Sand must stay out of a rover's hollow wheel, so its open inner side needs a cover that turns with it and carries a felt ring, 70 × 80 × 5 mm, which wipes a fixed lip round the axle. Taking the wheel's rim face as datum, the cover is screwed there to a ring of 242 mm bore and 268 outside, with six M3 threads in inward lugs on a 238 mm circle; the fixed lip's face lies 4.4 mm towards the rover, and a 68 mm flange passes through the middle. Load and run-out can shift the wheel 1.7 mm off centre, the felt must stay lightly pressed, and the yearly number is eight.

The cover has two jobs: to close the wheel and to press the felt. If the sheet is thin enough it is the spring as well, and no separate one is needed.

I choose 5052 sheet of 0.6 mm. It lies on the rim ring, so its far face stands 0.6 from the datum and the 5 mm felt would reach 5.6. The lip is at 4.4, which leaves 1.2 mm for the disc and felt to give way. The felt wipes a flat face, so it can slide sideways when the wheel runs off centre; beyond 1 mm its soft inner edge rubs on the flange.

The bore is 72 mm, 2 mm clear of the flange all round, just more than the 1.7 mm shift. It still backs most of the felt's width. The outside is 246, enough to overlap the ring's bore and to hold the six 3.4 mm holes.

The laser cuts it flat, and it is anodised blue.

CAD program (CadQuery, mm):

```python
"""Wheel disc."""

import cadquery as cq

CLEARANCE = {2: 2.4, 2.5: 2.9, 3: 3.4, 4: 4.5, 5: 5.5, 6: 6.6}
DISC_D, DISC_T, DISC_PCD, DISC_SCREWS = 246, 0.6, 238, 6
CAN_FLANGE = 68
DISC_BORE = CAN_FLANGE + 4

disc = (
    cq.Workplane("XY")
    .circle(DISC_D / 2)
    .circle(DISC_BORE / 2)
    .extrude(-DISC_T)
    .cut(
        cq.Workplane("XY")
        .polarArray(DISC_PCD / 2, 0, 360, DISC_SCREWS)
        .circle(CLEARANCE[3] / 2)
        .extrude(-DISC_T)
    )
)

result = disc
```
